A centrifuge's lid turns on two hinges at the rear of the housing. We need the fixed half, which also stops the lid when it is open. Heights are from the deck.

- It stands against the inside of a 3 mm rear wall that ends 1.5 mm below the deck. The wall has two 6.6 mm holes, 20 and 48 mm down. Screws can be reached only from outside.
- The hinge pin is 8 mm thick and lies 15 mm ahead of the wall's inner face, 44 mm up.
- The lid's arm, 4 mm thick, turns on this pin beside the bracket, from 20.5 mm off its middle.
- The deck's opening is 41 mm wide and reaches 26.5 mm ahead of the wall.
- The shut lid's steel plate has its top 23 mm up and its rear edge 16 mm ahead of the pin. It must come to rest at 65 degrees.
- A hand pushes the open lid back with 70 N, 0.59 m from the pin. With the gas springs, each bracket takes 27 N m.

Yearly quantity: 3,000.

Pin and stop lie close together, so the bracket has to take a couple rather than a plain force. A channel of 3 mm mild steel does this. Its back lies on the wall, and its two sides hold the pin and form the stop. It is 40 mm wide to pass the deck's opening.

The front edges of both sides lean at 65 degrees, exactly where the top of the lid's plate arrives. The plate lands on them between 16 and 24 mm from the pin, so no separate buffer or stay is needed.

The back ends 28 mm above the deck, and from there the sides stand alone. At that height each is 24.7 mm deep and has 3 × 24.7² / 6 = 305 mm³. Even if the side next to the arm takes all 27 N m, that is 89 MPa.

Two holes of 8.75 mm in the back take pressed-in M6 nuts, since nobody can hold a loose nut inside.

The part in FreeCAD (millimetres):

```python
"""Hinge bracket. z = 0 is the deck, x = 0 the bracket's middle; y points to the rear, and the wall's inner face is at y = 275."""

import FreeCAD as App
import Part
from FreeCAD import Vector
from math import cos, radians, sin, tan

REAR = 278
THIN = 3
CLINCH_HOLE = 8.75
LID_OPEN = 65
LINER_TOP = 19
TAPE_T = 1
LID_PLATE_TOP = LINER_TOP + TAPE_T + THIN
HINGE_W = 40
HINGE_FRONT = 249
HINGE_AT = (260, 44)
HINGE_SCREW_Z = (-20, -48)


def outline(corners):
    """A polygon whose corners are (u, v) or (u, v, radius)."""
    points = [Vector(c[0], c[1], 0) for c in corners]
    edges = []
    first = last = None
    for i, corner in enumerate(corners):
        p = points[i]
        start = end = middle = p
        if len(corner) == 3:
            radius = corner[2]
            a = (points[i - 1] - p).normalize()
            b = (points[(i + 1) % len(points)] - p).normalize()
            half = a.getAngle(b) / 2
            start = p + a * (radius / tan(half))
            end = p + b * (radius / tan(half))
            middle = p + (a + b).normalize() * (radius / sin(half) - radius)
        if last is None:
            first = start
        else:
            edges.append(Part.LineSegment(last, start).toShape())
        if len(corner) == 3:
            edges.append(Part.Arc(start, middle, end).toShape())
        last = end
    edges.append(Part.LineSegment(last, first).toShape())
    return Part.Face(Part.Wire(edges))


def mirrored(corners):
    """The right half of a polygon, and then its left half."""
    return corners + [(-u, *rest) for u, *rest in reversed(corners)]


def turned(corners, angle):
    c, s = cos(radians(angle)), sin(radians(angle))
    return [(u * c - v * s, u * s + v * c, *rest) for u, v, *rest in corners]


def channel(width, height, t):
    """The section of a sheet bent to a U, standing on v = 0."""
    half = width / 2
    return outline(mirrored([(half, 0, 2 * t), (half, height), (half - t, height), (half - t, t, t)]))


(y, z), back = HINGE_AT, REAR - THIN
stop = [(y + u, z + v) for u, v in turned([(reach, LID_PLATE_TOP - z) for reach in (-28, 19)], -LID_OPEN)]  # the open lid's plate lies on this edge
edge = back - 2 * THIN

section = channel(HINGE_W, 60, THIN)
section.Placement = App.Placement(Vector(0, back, -60), App.Rotation(Vector(0, 0, 1), 180))
bracket = section.extrude(Vector(0, 0, 130))

side = outline([(HINGE_FRONT, -60), (back, -60), (back, 28), (edge, 28), (edge, z + 9, 8), (*stop[0], 2), (HINGE_FRONT, stop[1][1])])
side.Placement = App.Placement(Vector(-HINGE_W, 0, 0), App.Rotation(Vector(1, 1, 1), 120))  # u along y, v along z
bracket = bracket.common(side.extrude(Vector(2 * HINGE_W, 0, 0)))

bracket = bracket.cut(Part.makeCylinder(8.3 / 2, 2 * HINGE_W, Vector(-HINGE_W, y, z), Vector(1, 0, 0)))
for height in HINGE_SCREW_Z:
    bracket = bracket.cut(Part.makeCylinder(CLINCH_HOLE / 2, THIN, Vector(0, back, height), Vector(0, -1, 0)))

result = bracket.removeSplitter()
Part.show(result)
```
